Our cart carries a long arm that can point any way, so it needs at least 30 kg of ballast low down between the wheels. No single piece may exceed 20 kg, since one person fits it from below.

The place is under a 12 mm steel deck. Take the column's axis as datum, x across and y forward. Frame tubes leave a clear space from x -115 to 115 and y -278 to 115, and 50 mm deep under the deck. The deck has M12 threads at x ±60, y 53.5 and -216.5. The column's eight M12 foot screws may poke 1 mm through the deck, at every combination of x and y from -95, 0 and 95 except the centre.

Two pieces go on each cart, 50 a year. They see drips and dust.

The space sets the outline. I take 220 x 380 mm, which leaves 5 mm to the tubes at the sides and 6.5 mm at the ends for weld beads and paint. At 25 mm thick a plate weighs about 15.8 kg, so two fill the 50 mm depth and give 31.6 kg. One 50 mm plate would be too heavy for one person.

S235 plate is dense and cheap to cut. Plasma is accurate enough, since nothing locates on the edges; the holes are drilled afterwards. The corners have a 10 mm radius.

Two 14 mm holes on one diagonal take the plate's own M12 bolts. Two 30 mm holes on the other diagonal clear the other plate's bolts, whose heads are 21 mm over the corners, and leave room for a socket. Eight more 14 mm holes sit under the column's foot screws, so that their tips end in holes and the plate lies flat against the deck. The two plates are identical and go in either order, the second turned over left for right, but always with the foot holes toward the front. Turned end for end they still bolt on, and all eight screw tips then press on the upper one.

Each plate hangs on its own two bolts. On four shared bolts nothing would hold the first plate while the second goes up, and one person would have 32 kg to hold, 12 kg over the limit. So the first plate goes up on two M12 x 35 bolts, and the second on two M12 x 60 that pass through the first one's 30 mm holes. I ask the frame's designer for these bolts; both lengths put 10 mm of thread into the deck. One person then has 15.8 kg to hold at most. Keep a jack under each plate until its two bolts are tight.

CAD program (FreeCAD, mm):

```python
"""Deck ballast plate. The origin is the middle of its underside, 81.5 mm behind the column's axis."""

import FreeCAD as App
import Part
from FreeCAD import Vector

SIDES = (-1, 1)
CROSS_Y = (-303, 140)
MID_Y = sum(CROSS_Y) / 2
DECK_BALLAST = (220, 380, 25)
DECK_BALLAST_BOLTS = [(x * 60, MID_Y + y * 135) for x in SIDES for y in SIDES]
DECK_BALLAST_HEAD = 30  # clears the other plate's bolt heads and their socket
FOOT_BOLTS = [(x * 95, y * 95) for x in (-1, 0, 1) for y in (-1, 0, 1) if x or y]


def drill(shape, d, spots, depth):
    return shape.cut([Part.makeCylinder(d / 2, depth, spot) for spot in spots])


sizes = DECK_BALLAST
middle = MID_Y
bolts = DECK_BALLAST_BOLTS + FOOT_BOLTS

plate = Part.makeBox(*sizes, Vector(-sizes[0] / 2, -sizes[1] / 2, 0))
plate = plate.makeFillet(10, [e for e in plate.Edges if e.BoundBox.ZLength > sizes[2] / 2])
plate = drill(plate, 14, [Vector(x, y - middle, 0) for x, y in bolts], sizes[2])
plate = drill(plate, DECK_BALLAST_HEAD, [Vector(x, y - middle, 0) for x, y in DECK_BALLAST_BOLTS[1:3]], sizes[2])  # one diagonal; the second plate is turned over

result = plate
Part.show(result)
```
